Each side of a small robot car's box needs a rail that holds two gearmotors and joins the floor, deck and end panels; 4,000 are needed a year. From the middle of its outer face, the motor shafts lie at ±72 mm on the centre line, each with a 7.4 mm collar. Toward the middle from each shaft come a 4 mm peg at 11.25, two M3 screws at 20.5 and 17.5 apart, and a 3 x 5 mm hook at 30.5 that stands 1.3 mm proud of the gearbox. Plates lie above and below, with M3 screws from outside at ±54.5, and end panels slide on lengthwise with screws at ±81.8, all 6.7 mm in from the outer face. The panels' opening is 35.96 mm high out to ±85.6, closes in at 32° from there toward the ends, and stops at ±95.98. Each wheel brings 2.9 N, 17 mm outside the rail, and 0.08 N m at stall.

A channel gives a flat web for the motors and two flanges for the plates. It is laser cut from 1.52 mm 5052-H32, folded twice and anodised.

The height is 35.66 mm, so the end panels slide over with 0.3 mm of play. Near each end the bends run out on a 2.5 mm slant that leads the panels onto the flanges. Beyond that only the web continues, tapered to follow the panels' slope and 0.4 mm short of their faces.

The flanges are 10.5 mm deep. With screws 6.7 mm in, each clinch nut has about 3.7 mm of flat from its centre to the bend and to the edge. Its 4.4 mm holes are drilled after folding, through both flanges in a jig, so that they match the plates.

The peg hole, 4.4 mm, locates the gearbox and the two 3.4 mm holes clamp it. A 4.5 x 6 mm window clears the hook, which would otherwise hold the gearbox off the web.

The part in CadQuery (millimetres):

```python
"""Side rail. Outer face on z = 0, flanges toward +z."""

import math
import cadquery as cq

SHEET = 1.52  # all plates
BEND_R = SHEET  # inside radius of every bend
BOX_L, BOX_W, BOX_H = 195, 140, 39
WHEELBASE = 144
PANEL_PLAY = 0.3  # of the end panels over the rails, until their screws draw the flanges down
RAIL_H = BOX_H - 2 * SHEET - PANEL_PLAY
BEVEL_RUN, BEVEL_ANGLE = 11, 32
BEVEL_RISE = BEVEL_RUN * math.tan(math.radians(BEVEL_ANGLE))
FACE_H = BOX_H - 2 * BEVEL_RISE
RAIL_FLANGE, RAIL_FLANGE_L = 10.5, 171
RAIL_RAMP = 2.5  # the bends run out on a slant, which leads the end panels over the flanges
RAIL_GAP = 0.4  # from the rail's ends to the end panels
M3_LOOSE = 3.4
CLINCH_HOLE = 4.4
PLATE_SCREW_Y = 54.5
SCREW_X, PANEL_SCREW_Y = 63.3, 81.8
SIDES = (1, -1)
DRAFT = 1
MOUNT_X, MOUNT_PITCH = -20.5, 17.5
PIN_X = -11.25
PEG_D = 4
COLLAR_D = 7.4
HOOK_X, HOOK_L, HOOK_W = -30.5, 3, 5


def slope(length, degrees=DRAFT):
    return length * math.tan(math.radians(degrees))


def polar(r, degrees):
    return r * math.cos(math.radians(degrees)), r * math.sin(math.radians(degrees))


RAIL_NUTS = [(t * y, BOX_W / 2 - SCREW_X) for y in (PLATE_SCREW_Y, PANEL_SCREW_Y) for t in SIDES]  # along the rail, and in from its outer face


def rail_web():
    """The flat of the rail between its bends: the ends follow the end panels, and each takes a gearmotor."""
    edge, tip = RAIL_H / 2 - BEND_R - SHEET, BOX_L / 2 - SHEET - RAIL_GAP
    nose = FACE_H / 2 - SHEET + slope(RAIL_GAP, BEVEL_ANGLE)
    shoulder = RAIL_FLANGE_L / 2 + RAIL_RAMP
    axle = WHEELBASE / 2
    web = (
        cq.Workplane("XY")
        .polyline([
            (shoulder, -edge), (tip, -nose), (tip, nose), (shoulder, edge),
            (-shoulder, edge), (-tip, nose), (-tip, -nose), (-shoulder, -edge),
        ])
        .close()
        .pushPoints([(t * axle, 0) for t in SIDES])
        .circle(COLLAR_D / 2 + 0.3)
        .pushPoints([(t * (axle + PIN_X), 0) for t in SIDES])
        .circle(PEG_D / 2 + 0.2)
        .pushPoints([(t * (axle + MOUNT_X), s * MOUNT_PITCH / 2) for t in SIDES for s in SIDES])
        .circle(M3_LOOSE / 2)
        .extrude(SHEET)
    )
    hooks = (
        cq.Workplane("XY")
        .pushPoints([(t * (axle + HOOK_X), 0) for t in SIDES])
        .rect(HOOK_L + 1.5, HOOK_W + 1)
        .extrude(SHEET)
        .edges("|Z")
        .fillet(0.8)
    )
    return web.cut(hooks)


def rail_ramp():
    """What the slant takes off one end of one bend, and off the flange beyond it."""
    zone = BEND_R + SHEET
    sections = []
    for angle in range(0, 91, 15):
        start = (RAIL_FLANGE_L / 2 + RAIL_RAMP * (1 - angle / 90), RAIL_H / 2 - zone, zone)
        plane = cq.Plane(origin=start, xDir=(1, 0, 0), normal=(0, *polar(1, angle)))
        sections.append(
            cq.Workplane(plane)
            .center(RAIL_RAMP, BEND_R / 2 + SHEET)
            .rect(2 * RAIL_RAMP, 2 * SHEET)
            .val()
        )
    beyond = cq.Workplane("XY", origin=(RAIL_FLANGE_L / 2, RAIL_H / 2 - zone + BEND_R / 2, zone)).box(
        2 * RAIL_RAMP, 2 * SHEET, RAIL_FLANGE, centered=False
    )
    return cq.Workplane(obj=cq.Solid.makeLoft(sections)).union(beyond)


def rail_flange():
    """The bend and flange on the +y side."""
    zone, ramp = BEND_R + SHEET, rail_ramp()
    flat, outer = RAIL_H / 2 - zone, RAIL_H / 2
    (xo, yo), (xi, yi) = polar(zone, -45), polar(BEND_R, -45)
    return (
        cq.Workplane("YZ")
        .moveTo(flat, 0)
        .threePointArc((flat + xo, zone + yo), (outer, zone))
        .lineTo(outer, RAIL_FLANGE)
        .lineTo(outer - SHEET, RAIL_FLANGE)
        .lineTo(outer - SHEET, zone)
        .threePointArc((flat + xi, zone + yi), (flat, SHEET))
        .close()
        .extrude(RAIL_FLANGE_L / 2 + RAIL_RAMP, both=True)
        .cut(ramp)
        .cut(ramp.mirror("YZ"))
    )


flange = rail_flange()
nut_holes = cq.Workplane("XZ").pushPoints(RAIL_NUTS).circle(CLINCH_HOLE / 2).extrude(RAIL_H, both=True)

result = rail_web().union(flange).union(flange.mirror("XZ")).cut(nut_holes)
```
